The cable box on a robot's elbow has a sheet lid, held by two long M6 screws that pass through the box and its back wall into the casting behind. Tightened hard, they would bend the lid inward and crush its foam gasket. We need something round each screw that stops this, 6,000 a year.

The inner faces of lid and back wall must end up 104 mm apart. The 3 mm foam is then squeezed to 2. A screw can pull with up to 16 kN. The part should stay on the lid when that comes off, so that nobody loses it. Coolant mist reaches the outside of the box.

A length of tube, 104 long, takes the screw's force straight from the lid to the back wall. The gasket then gets the same squeeze however hard the screw is tightened.

The tube is 12 outside with a wall of 2.5. The 7 bore leaves 0.5 round the screw. The section is π/4 × (12² − 7²) = 75 mm², so 16 kN presses it with 214 MPa. That is below the 235 of S235, but not by much, and a wall of 2 would yield.

It is sawn square from stock tube and has no other features. Mild steel welds readily to the sheet lid, which keeps the spacer in place when the lid comes off. Paint protects it.

The part in build123d (millimetres):

```python
"""Junction spacer."""

import math
from collections import namedtuple
from build123d import *

Belt = namedtuple("Belt", "circles")
COVER_SHEET = 2
TAPE_GAP = 2
JUNCTION_Y = (-168, -62)
JUNCTION_TUBE = (12, 2.5)
JUNCTION_WALLS = (JUNCTION_Y[0] + TAPE_GAP, JUNCTION_Y[1] - COVER_SHEET)


def polar(r, angle):
    return r * math.cos(math.radians(angle)), r * math.sin(math.radians(angle))


VIEWS = {"xy": (0, 1, 2), "xz": (0, 2, 1), "yz": (2, 0, 1)}


def in_view(view, u, v, depth):
    return Vector([(u, v, depth)[i] for i in VIEWS[view]])


def rounded_corners(points):
    spots = [Vector(*p[:2]) for p in points]
    for k, (spot, p) in enumerate(zip(spots, points)):
        if len(p) < 3 or not p[2]:
            yield [spot]
            continue
        back, on = (spots[k - 1] - spot).normalized(), (spots[(k + 1) % len(spots)] - spot).normalized()
        half = math.radians(back.get_angle(on)) / 2
        leg = p[2] / math.tan(half)
        yield [spot + back * leg, spot + (back + on).normalized() * (p[2] / math.sin(half) - p[2]), spot + on * leg]


def belt_arcs(circles):
    def heading(a, b):
        return math.degrees(math.atan2(b[1] - a[1], b[0] - a[0]) - math.asin((b[2] - a[2]) / math.dist(a[:2], b[:2])))

    for k, (u, v, r) in enumerate(circles):
        first, last = heading(circles[k - 1], circles[k]), heading(circles[k], circles[(k + 1) % len(circles)])
        sweep = (last - first) % math.copysign(360, r)
        yield [Vector(u, v) + Vector(*polar(r, first - 90 + sweep * share)) for share in ((0, 0.5, 1) if r else (0,))]


def outline(points, view="xy", depth=0):
    """The face within a list of corners or a Belt."""
    runs = belt_arcs(points.circles) if isinstance(points, Belt) else rounded_corners(points)
    runs = [[in_view(view, p.X, p.Y, depth) for p in run] for run in runs]
    edges = []
    for run, following in zip(runs, runs[1:] + runs[:1]):
        if len(run) == 3:
            edges.append(Edge.make_three_point_arc(*run))
        if (run[-1] - following[0]).length > 1e-6:
            edges.append(Edge.make_line(run[-1], following[0]))
    return Face(Wire(edges))


def lathed(profile, at=Location()):
    return Solid.revolve(outline(profile, "xz"), 360, Axis.Z).moved(at)


def feature(solid, mode=Mode.ADD, blend=0):
    """Adds a body to the part in hand or cuts it out, with a fillet where the two meet."""
    add(solid, mode=mode)
    if blend:
        fillet(edges(Select.NEW), blend)


def turned(profile, at=Location(), mode=Mode.ADD, blend=0):
    feature(lathed(profile, at), mode, blend)


def ring(inner, outer, start, end):
    return [(inner, start), (outer, start), (outer, end), (inner, end)]


def plain_ring(bore_d, outer_d, width):
    with BuildPart() as piece:
        turned(ring(bore_d / 2, outer_d / 2, 0, width))
    return piece.part


d, wall = JUNCTION_TUBE

result = plain_ring(d - 2 * wall, d, JUNCTION_WALLS[1] - JUNCTION_Y[0])
```
